- Closes the head of an air valve for a solvent bottle and gives it a female Luer lock inlet to ISO 80369-7: mouth 4.27 to 4.315, 6% taper, at least 7.5 deep, hub under 6.73, two lugs 7.78 across.
- Datum: the step in the head on which the lid comes to rest, z = 0.
- Head: V-0 PP, mouth 17.6 across. A band 16.9 across runs from 0 to 0.9; the head's rim ends at 2.2. The lid closes it for good, airtight.
- Inside the head: a filter wall 14.1 across up to 1.3, with a membrane in it up to 1.0. Neither may be touched, even while the lid is put on.
- A plastic fork snaps on sideways below the lugs and can be swung round: 1.1 thick, throat 5.0, round seat 5.45 ± 0.05. It must not ride up.
- Load: 30 N down and up to 150 N mm from a Luer filter.
- Top at most 21 above the step.
- Rated UL 94 V-0.

The lid has to close a V-0 PP head for good and airtight, so I weld it on and mould it in the same material. The rim is 17.3 across: it drops into the 17.6 mouth with 0.3 of play, then meets the 16.9 band with 0.4 of interference, which melts as the lid goes down to the step.

Underneath, a hollow 14.6 across and 1.8 deep clears the filter wall by 0.25 at the side and 0.5 above, so the weld's stroke cannot pinch the membrane.

The hub is 6.4 outside. Its bore starts at 4.29 and tapers 6% over 8.8. At its foot a groove 5.6 across and 1.25 high takes the 1.1 fork. The hub's edge above keeps the fork from riding up, and 5.6 against 5.45 gives the friction that holds it where it is swung. At least 0.8 of wall is left there.

The mould splits between the lugs, so each half forms one lug and half the groove. A pin drawn upward forms the taper.

The model, in FreeCAD:

```python
"""Valve lid."""

import FreeCAD as App
import Part
from FreeCAD import Vector
from math import radians, tan

SLOPE = tan(radians(0.5))  # draft of the lid's top
CORE_DRAFT, ROOT = 0.1, 0.4  # draft over the depth of a cored pocket, and the radius in its corners
MOUTH_D = 17.6
LID_H, LID_TOP_D, LID_RIM, HUB_D, HUB_H = 4.7, 13.6, 1.8, 6.4, 7.6
LUER_D, LUER_TAPER, LUG_D, LUG_W, LUG_T, LUG_HELIX = 4.29, 0.06, 7.78, 3, 1.2, 13  # female Luer lock, ISO 80369-7
LID_WALL, LID_PLAY = 1.2, 0.3
LID_ROOM_D, LID_ROOM_H = 14.6, 1.8  # stands clear of wall and filter, so that the weld's stroke can't pinch the disc
NECK_D, NECK_H = 5.6, 1.25  # groove for the clip's jaws, which keeps them from riding up the hub
LUER_TOP = LID_H + HUB_H


def turn(*points):
    """Revolves an outline of (radius, z) about the z axis."""
    outline = Part.makePolygon([Vector(0, r, z) for r, z in points + points[:1]])
    return Part.Face(outline).revolve(Vector(0, 0, 0), Vector(0, 0, 1), 360)


def circle_at(part, r, z):
    """The round edge of that radius and height."""
    circles = [e for e in part.Edges if isinstance(e.Curve, Part.Circle)]
    return min(circles, key=lambda e: abs(e.Curve.Radius - r) + abs(e.Curve.Center.z - z))


rim, hub, neck, room = (MOUTH_D - LID_PLAY) / 2, HUB_D / 2, NECK_D / 2, LID_ROOM_D / 2
ceiling, crown = LID_H - LID_WALL, (LID_TOP_D - LID_WALL) / 2

# one of the two starts of the lock thread, from inside the hub to just past its crest
sections = []
for x in (hub - 1, LUG_D / 2 + 0.1):
    rest = (LUG_D / 2 - x) / (LUG_D / 2 - hub + 1)  # 1 at the root, 0 at the crest
    w = LUG_W + 1.6 * rest
    t = LUG_T / 4 + (LUG_T * 3 / 4 + 0.7) * rest
    corners = [(-w / 2, -t / 2), (w / 2, -t / 2), (w / 2, t / 2), (-w / 2, t / 2), (-w / 2, -t / 2)]
    sections.append(Part.makePolygon([Vector(x, y, z) for y, z in corners]))
lug = Part.makeLoft(sections, True)
lug.Placement = App.Placement(Vector(0, 0, LUER_TOP - LUG_T * 2 / 3), App.Rotation(Vector(1, 0, 0), LUG_HELIX))
lug = lug.common(turn((0, 0), (LUG_D / 2, 0), (LUG_D / 2, LUER_TOP + 2), (0, LUER_TOP + 2)))

# the hub starts out too tall, and is cut to length together with the lugs
lid = turn((0, 0), (rim, 0), (rim, LID_RIM), (LID_TOP_D / 2, LID_H - LID_TOP_D / 2 * SLOPE),
           (neck, LID_H), (neck, LID_H + NECK_H), (hub, LID_H + NECK_H), (hub, LUER_TOP + 1), (0, LUER_TOP + 1))
lid = lid.fuse([lug, lug.rotated(Vector(0, 0, 0), Vector(0, 0, 1), 180)])
lid = lid.cut(Part.makeCylinder(rim, 3, Vector(0, 0, LUER_TOP)))
lid = lid.cut(turn((0, 0), (room + CORE_DRAFT, 0), (room, LID_ROOM_H), (crown, ceiling),
                   ((LUER_D - LUER_TAPER * (LUER_TOP - ceiling)) / 2, ceiling), (LUER_D / 2, LUER_TOP), (0, LUER_TOP)))
lid = lid.makeFillet(ROOT, [circle_at(lid, crown, ceiling)])

result = lid
Part.show(result)
```
